The roof of an equipment cabinet is a flat steel sheet, 1.2 mm thick, with two long stiffeners under it. Between them the sheet would dish when cables lie on it. Three cross ribs prevent that.

- Fixed to the sheet's underside, with nothing showing on top.
- The stiffeners' facing edges are 210 mm apart; the rib lies square between them and must not ride up on them.
- Free height under the sheet: 25 mm.
- Load: 200 N at the middle of one rib.
- Indoors; painted together with the roof.
- 90,000 a year.

A hat section gives depth from thin sheet and two flat brims to spot weld through, so the roof's top stays plain. I roll form it from 1.2 mm DC01 coil and cut it to length, which at 90,000 a year needs no folding. It is coated after welding, with the roof.

The length is 200 mm, which leaves 5 mm to the stiffener at each end. The crown is 16 wide, the height 10 and each brim 12, 40 overall.

As a beam on its ends, 200 N × 200 / 4 = 10 N·m. The hat alone, with its rounded bends, has a section modulus of about 162 mm³, so it sees about 62 MPa, before any help from the sheet. It takes less than half of the free height.

CAD program (FreeCAD, mm):

```python
"""Roof rib."""

import FreeCAD as App
import Part
from FreeCAD import Vector

THIN = 1.2
HAT_W = 16
HAT_H = 10
HAT_BRIM = 12
RIB_L = 200

length = RIB_L

x = HAT_W / 2
section = [
    (x + HAT_BRIM, 0), (x - THIN, 0), (x - THIN, THIN - HAT_H),
    (THIN - x, THIN - HAT_H), (THIN - x, 0), (-x - HAT_BRIM, 0),
    (-x - HAT_BRIM, -THIN), (-x, -THIN), (-x, -HAT_H),
    (x, -HAT_H), (x, -THIN), (x + HAT_BRIM, -THIN),
]
points = [Vector(-length / 2, y, z) for y, z in section]
profile = Part.Face(Part.makePolygon(points + points[:1]))
part = profile.extrude(Vector(length, 0, 0))


def bend_edges(shape, heights):
    """Lengthwise edges of the bends at the given heights."""
    edges = []
    for edge in shape.Edges:
        c = edge.CenterOfMass
        if (abs(c.x) < 0.001 and abs(c.y) < x + THIN
                and any(abs(c.z - z) < 0.001 for z in heights)):
            edges.append(edge)
    return edges


# inside of the bends, then outside; the brim's free edges stay sharp
part = part.makeFillet(THIN, bend_edges(part, (-THIN, THIN - HAT_H)))
part = part.makeFillet(2 * THIN, bend_edges(part, (0, -HAT_H)))

result = part
Part.show(result)
```
